- Closes a micro servo's top, holds its gears' upper ends and carries it in a wing frame. 20,000 a year.
- Datum: middle of the seam face; z up, y lengthwise. The case below is 10 × 23.2 mm, with tongues at x ±4.15 to ±4.5, 16 long, 0.5 high.
- Four 1.2 mm screws come up at x ±3.8, y ±10.4, to z 3.7.
- Bearing 8 × 2 mm at y 6.4, underside at z 7.35. A 5.9 mm spline passes through to z 14, with 4 mm exposed.
- Pins 1.27 mm at y 1.3 and 0.97 mm at y −2.8 end at z 9.4. Their gears thrust at z 6.8 and 7.65.
- Wheels: 8.0 mm at y 6.4, up to z 2.25; 6.6 mm at y −2.8, z 7.1 to 7.6.
- Motor: 8 mm at y −6.7, up to z 1; its pinion reaches z 7.95. The case's wall and cap round it, up to 8.3 mm wide from y −10.5 to −1.8, reach z 1.8.
- Frame: M2 screws along x at y ±14.3, z 6.3; lugs begin at y ±12.5.
- Load: 0.54 N m about z, 134 N on the bearing, 70 N on the 1.27 mm pin's seat, 20 N on the other's.

Fine seats, thin walls and 20,000 a year call for moulding, in PA6-GF30 for stiffness. The 8.0 mm wheel needs 8.4 mm of room, which leaves side walls of 0.8 mm.

The roof is 10 mm above the seam, so 4 mm of spline stands clear. Under it hang a housing for the bearing and two bosses with closed pin seats, joined by a rib. The long pin's boss is cut away on one side below z 7.8, because the 6.6 mm wheel sweeps through there. What remains is a thrust face for the gear below.

The ears lie in the middle plane, 1.5 mm thick and 6.2 mm high, with open 2.1 mm slots. The torque puts 19 N on each, about 22 MPa at the root. Their 0.7 mm side blends end before the frame's lugs begin. A slide leaving lengthwise forms each ear; the rest lifts straight off the core. Over one end the roof rises to a cored hump.

The screws form their own thread in 1 mm holes, 4.4 mm deep, which leaves 0.7 mm beyond their tips.

The model, in CadQuery:

```python
"""Top cover. The seam face lies at z = 10 here, so every height is 10 mm more than in the brief."""

from math import radians, tan
import cadquery as cq


class Stage:
    def __init__(self, module, pinion, wheel, pressure, shift, backlash, face):
        self.module, self.pinion, self.wheel = module, pinion, wheel
        self.pressure, self.shift, self.backlash = pressure, shift, backlash
        self.face = face


CASE_W, CASE_L, CORNER_R = 10, 23.2, 0.5
HIGH_SEAM = 10
ROOF = 20
HUMP_TOP = 23
HUMP_FRONT, HUMP_FACE = -3.1, 3.7  # the hump's front corners are cut at 45 degrees
EDGE, DRAFT = 0.3, 0.5
WALL, FULL_WALL = 0.8, 1.3  # round the gears and motor, and round the hump's core
CEILING = ROOF - WALL
DIMPLE_D, DIMPLE_DEPTH, PIP_D = 1.5, 0.25, 0.6
EAR_SPAN, EAR_T, EAR_H, EAR_Z, EAR_BLEND, EAR_TIP_R = 32.4, 1.5, 6.2, 16.3, 0.7, 0.3
SLOT_W, SLOT_PITCH = 2.1, 27.2  # clearance for M2 fixing screws
TONGUE_X, TONGUE_T, TONGUE_L, TONGUE_H, TONGUE_PLAY = 4.15, 0.35, 16, 0.5, 0.05
SCREW_X = 3.8
SCREW_Y = 10.4
BOSS_R = 1.2
CLEAR_D = 1.3
PILOT_D = 1
PILOT_DEPTH = 4.4
SCREW_PLACES = [(sx * SCREW_X, sy * SCREW_Y) for sy in (1, -1) for sx in (1, -1)]
END_PLAY = 0.05
CLEAR = 0.15
BREAK = 0.1
FIRST = Stage(0.15, 9, 43, 20, 0.4, 0.03, 0.5)
SECOND = Stage(0.2, 10, 31, 20, 0.4, 0.03, 0.5)
THIRD = Stage(0.2, 11, 30, 20, 0.4, 0.03, 0.9)  # at stall 24 N, 380 MPa nominal in the root
FOURTH = Stage(0.2, 10, 31, 25, 0.2, 0.03, 2.1)  # 68 N, 320 MPa
LAST = Stage(0.3, 9, 25, 25, 0.2, 0.035, 3.1)  # 144 N, 330 MPa
BORE_PLAY = 0.03  # the least running play of a hardened gear on its pin, with room for grease; it comes off the pins
WHEEL_GAP = 0.35  # between wheels that overlap; 0.15 is left when the two stacks float toward each other
OUTPUT_Y = 6.4
LONG_PIN_Y = OUTPUT_Y - LAST.module * (LAST.pinion + LAST.wheel) / 2
SHORT_PIN_Y = LONG_PIN_Y - FOURTH.module * (FOURTH.pinion + FOURTH.wheel) / 2
LONG_BORE = 1.3
SHORT_BORE = 1
PIN_TOP = 19.4
PIN_BOSS_R = 1.5
LONG_PIN_D, SHORT_PIN_D = LONG_BORE - BORE_PLAY, SHORT_BORE - BORE_PLAY
LONG_PAD_Z = 9
OUTPUT_GEAR_Z = LONG_PAD_Z + CLEAR
OUTPUT_GEAR_TOP = OUTPUT_GEAR_Z + LAST.face
FOURTH_WHEEL_Z = OUTPUT_GEAR_TOP + 2 * CLEAR
THIRD_WHEEL_Z = FOURTH_WHEEL_Z + FOURTH.face + WHEEL_GAP
SECOND_WHEEL_Z = THIRD_WHEEL_Z + THIRD.face + WHEEL_GAP
FIRST_WHEEL_Z = SECOND_WHEEL_Z + SECOND.face + WHEEL_GAP
LONG_STACK_TOP, SHORT_STACK_TOP = SECOND_WHEEL_Z + SECOND.face + END_PLAY, FIRST_WHEEL_Z + FIRST.face + END_PLAY
ROOF_HOLE = 6.1
BEARING_OD = 8
UPPER_W = 2
UPPER_Z = 17.35


def level(z):
    return cq.Workplane("XY", origin=(0, 0, z))


def cylinder(radius, start, end, y=0):
    return level(start).center(0, y).circle(radius).extrude(end - start)


def cone(bottom, top, height, place):
    return cq.Workplane(obj=cq.Solid.makeCone(bottom, top, height, cq.Vector(*place)))


def tapered(outline, end, lean=DRAFT):
    """The outline at the seam, drawn to height end with its sides leaning in by the draft."""
    return level(HIGH_SEAM).placeSketch(outline).extrude(end - HIGH_SEAM, taper=lean)


def case_outline():
    return cq.Sketch().rect(CASE_W, CASE_L).vertices().fillet(CORNER_R)


def corner_squares(radius):
    """The four corners of the case, out from a radius round each screw."""
    return (
        cq.Sketch()
        .rarray(2 * (SCREW_X + radius), 2 * (SCREW_Y + radius), 2, 2)
        .rect(4 * radius, 4 * radius)
        .reset()
        .vertices()
        .fillet(radius)
    )


def hump_outline(inset=0):
    front, half = HUMP_FRONT - inset, HUMP_FACE / 2 - inset * tan(radians(22.5))
    side, back = CASE_W / 2 - inset, inset - CASE_L / 2
    shoulder = front - (side - half)
    return cq.Sketch().polygon(
        [(half, front), (-half, front), (-side, shoulder), (-side, back), (side, back), (side, shoulder), (half, front)]
    )


def ear(top_blend):
    """The forked ear at the +y end, blended into the wall all round and drafted for a slide that leaves along y."""
    wall, tip = CASE_L / 2 - BREAK, EAR_SPAN / 2
    lean = (tip - wall) * tan(radians(DRAFT))
    top, bottom = EAR_Z + EAR_H / 2, EAR_Z - EAR_H / 2
    high, low = top + top_blend + END_PLAY, bottom - EAR_BLEND - END_PLAY
    fork = (
        cq.Workplane("YZ")
        .polyline([(wall - EDGE, high), (wall - EDGE, low), (wall, low), (wall, bottom), (tip, bottom + lean), (tip, top - lean), (wall, top), (wall, high)])
        .close()
        .extrude(CASE_W / 2, both=True)
    )
    for z, radius in ((top, top_blend), (bottom, EAR_BLEND)):
        fork = fork.edges(cq.selectors.NearestToPointSelector((0, wall, z))).fillet(radius)

    near, far, half = SLOT_PITCH / 2, tip + EDGE, SLOT_W / 2
    slot = (
        cq.Workplane("YZ")
        .moveTo(near, EAR_Z + half)
        .lineTo(far, EAR_Z + half + lean)
        .lineTo(far, EAR_Z - half - lean)
        .lineTo(near, EAR_Z - half)
        .threePointArc((near - half, EAR_Z), (near, EAR_Z + half))
        .close()
        .extrude(CASE_W, both=True)
    )
    fork = fork.cut(slot).edges("|X and >Y").fillet(EAR_TIP_R)

    foot, half = EAR_T / 2 + EAR_BLEND + BREAK, EAR_T / 2
    right = [(foot, wall - WALL), (foot, wall), (half, wall), (half - lean, tip + EDGE)]
    plan = (
        level(HIGH_SEAM)
        .polyline(right + [(-x, y) for x, y in reversed(right)])
        .close()
        .extrude(ROOF)
        .edges(cq.selectors.BoxSelector((-half - BREAK, wall - BREAK, HIGH_SEAM + 1), (half + BREAK, wall + BREAK, HIGH_SEAM + ROOF - 1)))
        .fillet(EAR_BLEND)
    )
    return fork.intersect(plan)


low = tapered(case_outline(), ROOF).faces(">Z").edges().chamfer(EDGE)
hump = tapered(hump_outline().vertices("<Y").fillet(CORNER_R), HUMP_TOP).faces(">Z").edges().fillet(EDGE)
seat = BEARING_OD / 2
cover = (
    low.union(hump)
    .union(ear(ROOF - EDGE - EAR_Z - EAR_H / 2 - END_PLAY))
    .union(ear(EAR_BLEND).rotate((0, 0, 0), (0, 0, 1), 180))
)
cover = cover.cut(cone(PIP_D / 2 + DIMPLE_DEPTH, DIMPLE_D / 2, DIMPLE_DEPTH, (0, 0, ROOF - DIMPLE_DEPTH)))
cover = cover.union(cylinder(PIP_D / 2, ROOF - DIMPLE_DEPTH, ROOF - DIMPLE_DEPTH / 2))

# gear room; the hump is cored out
bosses = tapered(corner_squares(BOSS_R), HUMP_TOP, -DRAFT)
room = tapered(cq.Sketch().rect(CASE_W - 2 * WALL, CASE_L - 2 * WALL), CEILING)
core = tapered(hump_outline(FULL_WALL), HUMP_TOP - FULL_WALL)
cover = cover.cut(room.cut(bosses)).cut(core.cut(bosses))

# bearing housing, and the long pin's boss: closed above the first wheel, and beside it only a thrust face for the second gear
housing_l = CASE_L / 2 - WALL / 2 - OUTPUT_Y
housing = cylinder(seat + WALL, UPPER_Z, CEILING, OUTPUT_Y).union(
    level(UPPER_Z).center(0, OUTPUT_Y + housing_l / 2).rect(CASE_W - WALL, housing_l).extrude(CEILING - UPPER_Z)
)
cover = cover.union(housing).union(cylinder(PIN_BOSS_R, LONG_STACK_TOP, CEILING, LONG_PIN_Y))
cover = cover.cut(
    level(SHORT_STACK_TOP + CLEAR - UPPER_W)
    .center(0, LONG_PIN_Y - EDGE - PIN_BOSS_R)
    .rect(3 * PIN_BOSS_R, 2 * PIN_BOSS_R)
    .extrude(UPPER_W)
)

# the short pin's boss, and a rib between the two
cover = cover.union(cylinder(PIN_BOSS_R, SHORT_STACK_TOP, CEILING + WALL / 2, SHORT_PIN_Y))
cover = cover.union(
    level(CEILING - WALL).center(0, (SHORT_PIN_Y + LONG_PIN_Y) / 2).rect(WALL, LONG_PIN_Y - SHORT_PIN_Y).extrude(WALL)
)

cover = (
    cover.cut(cylinder(seat, UPPER_Z, UPPER_Z + UPPER_W + END_PLAY, OUTPUT_Y))
    .cut(cone(seat + BREAK, seat, EDGE, (0, OUTPUT_Y, UPPER_Z)))
    .cut(cylinder(seat + BREAK, LONG_STACK_TOP, UPPER_Z, OUTPUT_Y))
    .cut(cylinder(ROOF_HOLE / 2, UPPER_Z, ROOF, OUTPUT_Y))
)
for y, d, mouth in ((LONG_PIN_Y, LONG_PIN_D, LONG_STACK_TOP), (SHORT_PIN_Y, SHORT_PIN_D, SHORT_STACK_TOP)):
    cover = cover.cut(cylinder(d / 2, mouth, PIN_TOP + BREAK, y))
    cover = cover.cut(cone(d / 2 + BREAK, d / 2, BREAK, (0, y, mouth)))

cover = cover.cut(level(HIGH_SEAM).pushPoints(SCREW_PLACES).circle(PILOT_D / 2).extrude(PILOT_DEPTH))
for x, y in SCREW_PLACES:
    cover = cover.cut(cone(CLEAR_D / 2, PILOT_D / 2, EDGE, (x, y, HIGH_SEAM)))

# the rebates that take the two seam tongues
inner, outer = TONGUE_X - WALL / 4, TONGUE_X + TONGUE_T + TONGUE_PLAY
cover = cover.cut(
    level(HIGH_SEAM)
    .pushPoints([((inner + outer) / 2, 0), (-(inner + outer) / 2, 0)])
    .rect(outer - inner, TONGUE_L + 2 * TONGUE_PLAY)
    .extrude(TONGUE_H + END_PLAY)
)

result = cover
```
